- Holds the guide rod that leads a fuse holder into its top contact, and stops the holder when it is slammed shut.
- Datum: the M10 bolt's centre on the steel insert's lower face. "Down" is along the fuse, "out" away from the insulator.
- Insert: 11 mm bolt hole; two 5.5 mm holes, 8.5 mm in and out, 8 mm to opposite sides. Its flat starts 15 mm in from the bolt.
- Closed holder: a 30 mm ferrule, axis 113 mm out, top edge 50 mm down. A socket above centres it, so this part must stand clear by at least 1 mm, yet stop it within 3 mm.
- Guide rod: 7.9 mm steel. Its crossbar lies 65 mm down and 87.8 mm out, and turns outward on 12 mm bends to uprights 41 mm apart.
- Load: repeated slams from a hook stick, force to be found by test.
- Outdoors for decades without care.
- Yearly need: 20,000.

A bent strip can reach from the insert to the back of the ferrule in one piece. It is stamped from 4.76 mm S355, which welds well to the steel rod. The two are galvanised together after welding, so the weld is covered too.

The strip is 28 mm wide on the insert. It then slopes down and outward and ends in a lip parallel to the ferrule. The lip's face stands 1.5 mm behind the ferrule. In normal closing it touches nothing and leaves the centring to the socket; in a slam it catches the holder.

The rod's crossbar is welded behind the lip. There the strip narrows to 18 mm, because at full width it would foul the rod's bends.

Two half-sheared pegs, 5 mm across and 2.5 mm high, enter the insert's holes. With the bolt they fix the support's angle, so nobody has to align the hooks. A 6 mm hole serves to hang the welded pair for galvanising.

CAD program (CadQuery, mm):

```python
"""Hook support. Origin: the bolt's centre on the insert's upper face, 9 mm above the brief's datum; x runs down, z out."""

from math import atan2, cos, pi, radians, sin, tan
import cadquery as cq


def turned(point, angle, about=(0, 0)):
    """A point given from `about`, after turning from z toward x."""
    c, s = cos(radians(angle)), sin(radians(angle))
    return about[0] + point[0] * c + point[1] * s, about[1] - point[0] * s + point[1] * c


def between(start, end, share):
    return tuple(a + share * (b - a) for a, b in zip(start, end))


SOCKET_X = 240
INSERT_T = 12
PADDLE_T = 9
BOLT_Z, BOLT_HOLE = 87, 11
PEGS = [(-8.5, -8), (8.5, 8)]  # z and y from the bolt; they line up the support on the insert
PEG_D = 5
PEG_H = 2.5
BLADE_KNEE = 66
BLADE_L = 70
TILT = 20
BLADE_TIP = turned((0, BLADE_L), TILT, (0, BLADE_KNEE))
AXIS_Z = BLADE_TIP[1]
TUBE_Z = AXIS_Z + 200
TOP = (-SOCKET_X - INSERT_T / 2, AXIS_Z + BOLT_Z)  # the bolt's centre on the insert's upper face
SEAT_Z = TUBE_Z - TOP[1]
TOP_RIVET_Z = 23
CORNER = 3
FERRULE_D = 30
SUPPORT_T, SUPPORT_W, SUPPORT_R, HANG_HOLE = 4.76, 28, 8, 6
SUPPORT_X = PADDLE_T + SUPPORT_T / 2
LIP_GAP = 1.5
LIP_Z = SEAT_Z - (FERRULE_D + SUPPORT_T) / 2 - LIP_GAP
SUPPORT_PATH = [(SUPPORT_X, -14.5), (SUPPORT_X, 54), (65, LIP_Z), (82, LIP_Z)]
LIP_W, LIP_ROOT = 18, between(*SUPPORT_PATH[1:3], 0.85)  # narrowed to lie between the rod's bends

# the strip's two sides, with sharp bends
foot, knee, bend, tip = SUPPORT_PATH
half = SUPPORT_T / 2
run, rise = bend[0] - knee[0], bend[1] - knee[1]
slope = atan2(rise, run)
knee_shift = half * tan((pi / 2 - slope) / 2)
bend_shift = half * tan(slope / 2)
outer = [(knee[0] - half, knee[1] + knee_shift), (bend[0] - bend_shift, bend[1] + half)]
inner = [(knee[0] + half, knee[1] - knee_shift), (bend[0] + bend_shift, bend[1] - half)]

support = (
    cq.Workplane("XZ")
    .polyline([
        (foot[0] - half, foot[1]),
        *outer,
        (tip[0], tip[1] + half),
        (tip[0], tip[1] - half),
        *reversed(inner),
        (foot[0] + half, foot[1]),
    ])
    .close()
    .extrude(SUPPORT_W / 2, both=True)
)
for corners, radius in (outer, SUPPORT_R + SUPPORT_T), (inner, SUPPORT_R):
    for x, z in corners:
        support = support.edges(cq.selectors.NearestToPointSelector((x, 0, z))).fillet(radius)
support = support.faces("<Z").edges("|X").fillet(CORNER)

# narrow the lip from its root on
lip_sides = (
    cq.Workplane(cq.Plane(origin=(LIP_ROOT[0], 0, LIP_ROOT[1]), xDir=(0, 1, 0), normal=(run, 0, rise)))
    .pushPoints([(-(LIP_W + SUPPORT_W) / 2, 0), ((LIP_W + SUPPORT_W) / 2, 0)])
    .rect(SUPPORT_W, 40)
    .extrude(40)
)
support = support.cut(lip_sides)


def pegs(x):
    return (
        cq.Workplane("YZ", origin=(x, 0, 0))
        .pushPoints([(y, z) for z, y in PEGS])
        .circle(PEG_D / 2)
        .extrude(-PEG_H)
    )


# half-sheared pegs
support = support.union(pegs(SUPPORT_X - half)).cut(pegs(SUPPORT_X + half))

for z, d in (0, BOLT_HOLE), (TOP_RIVET_Z, HANG_HOLE):
    support = support.cut(cq.Workplane("YZ").center(0, z).circle(d / 2).extrude(2 * SUPPORT_X))

result = support
```
